This gear turns the hollow input of a robot's waist reducer. The input ends in a flange 92 mm across with six M5 threads on a 78 mm circle; heights count upward from its face. A pinion of 22 teeth, module 2 and 20°, stands 104 mm off the axis, with teeth from −3 to 17 mm. A 60 × 78 × 10 mm ball bearing, which steadies the gear, begins at 19 mm, level with the roof of the gear room. The room's radius is 88 mm, and a fixed cable tube of 50 mm passes up the middle. The gear runs in grease at up to 906 rpm, in both directions, and carries 71 N m at peak. Yearly need: 150.

A centre distance of 104 mm at module 2 gives 2 × 104 / 2 − 22 = 82 teeth. The face is 18 mm wide and lies 1 mm inside the pinion's at both ends. At peak the teeth carry 71 / 0.082 = 870 N.

The blank is turned from 42CrMo4 that is already hardened and tempered. Seat and journal are ground, and the teeth are hobbed last, so no quench distorts them.

A recess 92 mm wide and 2 mm deep centres the gear on the flange. Six M5 screws sit in 6 mm counterbores, below the top face. Above the teeth, a 65 mm shoulder 3 mm high carries the bearing's inner ring clear of them, on a journal of 60.02 mm. The 53 mm bore clears the fixed tube by 1.5 mm all round.

CAD program (FreeCAD, mm):

```python
"""Centre gear. The face of the input's flange, from which the brief counts heights, is at z = 24 here."""

import math
import FreeCAD as App
import Part
from FreeCAD import Vector

BREAK = 0.5  # chamfer on turned and dressed edges
CLEARANCE = 5.5  # M5
COUNTERBORE = 10


def polar(r, angle):
    return r * math.cos(math.radians(angle)), r * math.sin(math.radians(angle))


def ring(pcd, count, start=0.0):
    return [polar(pcd / 2, start + 360 * k / count) for k in range(count)]


R1_SLEEVE_D = 92
R1_SLEEVE_TOP = 24
BEARING = (60, 78, 10)  # 6812
JOURNAL = BEARING[0] + 0.02  # m5
MODULE, BACKLASH = 2, 0.04  # off each tooth
TEETH, Z0, Z1 = 82, 22, 40
CEILING = 43
TOP = CEILING + BEARING[2]
TIP_D = MODULE * (TEETH + 2)
SHOULDER_D = 65
BORE_D = 53
HOLE_LEVEL = 34  # the screw heads' seat


def turn(profile):
    """Revolves the polygon of (radius, z) about Z, with the seam in a gap between teeth."""
    points = [Vector(r, 0, z) for r, z in profile]
    face = Part.Face(Part.makePolygon(points + points[:1]))
    face.rotate(Vector(0, 0, 0), Vector(0, 0, 1), 180 / TEETH)
    return face.revolve(Vector(0, 0, 0), Vector(0, 0, 1), 360)


def drill(shape):
    tools = []
    for x, y in ring(78, 6):
        tools.append(Part.makeCylinder(CLEARANCE / 2, HOLE_LEVEL - R1_SLEEVE_TOP, Vector(x, y, R1_SLEEVE_TOP)))
        tools.append(Part.makeCylinder(COUNTERBORE / 2, Z1 - HOLE_LEVEL, Vector(x, y, HOLE_LEVEL)))
    return shape.cut(tools)


def spline(points):
    curve = Part.BSplineCurve()
    curve.interpolate(points)
    return curve.toShape()


def cut_teeth(shape):
    """Involute teeth of 20 degrees, with a tooth on +X."""
    pitch_r = MODULE * TEETH / 2
    base_r, root_r, tip_r = pitch_r * math.cos(math.radians(20)), pitch_r - 1.25 * MODULE, pitch_r + MODULE + 0.3

    def involute(r):
        return math.sqrt((r / base_r) ** 2 - 1) - math.acos(base_r / r)

    def half_gap(r):
        return math.degrees((math.pi * MODULE / 2 + BACKLASH) / (2 * pitch_r) + involute(r) - involute(pitch_r))

    low = max(base_r, pitch_r - MODULE)
    flank = [(r, half_gap(r)) for r in (low + (tip_r - low) * k / 4 for k in range(5))]
    heel = flank[0][1] - math.degrees(0.15 * MODULE / root_r)

    right = [Vector(*polar(r, -a), Z0) for r, a in flank]
    left = [Vector(*polar(r, a), Z0) for r, a in reversed(flank)]
    right_heel = Vector(*polar(root_r, -heel), Z0)
    left_heel = Vector(*polar(root_r, heel), Z0)
    outline = Part.Wire([
        spline(right),
        Part.makeLine(right[-1], left[0]),
        spline(left),
        Part.makeLine(left[-1], left_heel),
        Part.makeLine(left_heel, right_heel),
        Part.makeLine(right_heel, right[0]),
    ])
    gap = Part.Face(outline).extrude(Vector(0, 0, Z1 - Z0))
    gaps = [gap.rotated(Vector(0, 0, 0), Vector(0, 0, 1), (180 + 360 * k) / TEETH) for k in range(TEETH)]
    return shape.cut(gaps)


gear = turn([
    # outside, rising
    (TIP_D / 2 - BREAK, Z0),
    (TIP_D / 2, Z0 + BREAK),
    (TIP_D / 2, Z1 - BREAK),
    (TIP_D / 2 - BREAK, Z1),
    (SHOULDER_D / 2, Z1),
    (SHOULDER_D / 2, CEILING - BREAK),
    (SHOULDER_D / 2 - BREAK, CEILING),
    (JOURNAL / 2, CEILING),
    (JOURNAL / 2, TOP - BREAK),
    (JOURNAL / 2 - BREAK, TOP),
    # inside, falling
    (BORE_D / 2 + BREAK, TOP),
    (BORE_D / 2, TOP - BREAK),
    (BORE_D / 2, R1_SLEEVE_TOP + BREAK),
    (BORE_D / 2 + BREAK, R1_SLEEVE_TOP),
    (R1_SLEEVE_D / 2, R1_SLEEVE_TOP),
    (R1_SLEEVE_D / 2, Z0 + BREAK),
    (R1_SLEEVE_D / 2 + BREAK, Z0),
])
gear = drill(gear)
gear = cut_teeth(gear)

result = gear
Part.show(result)
```
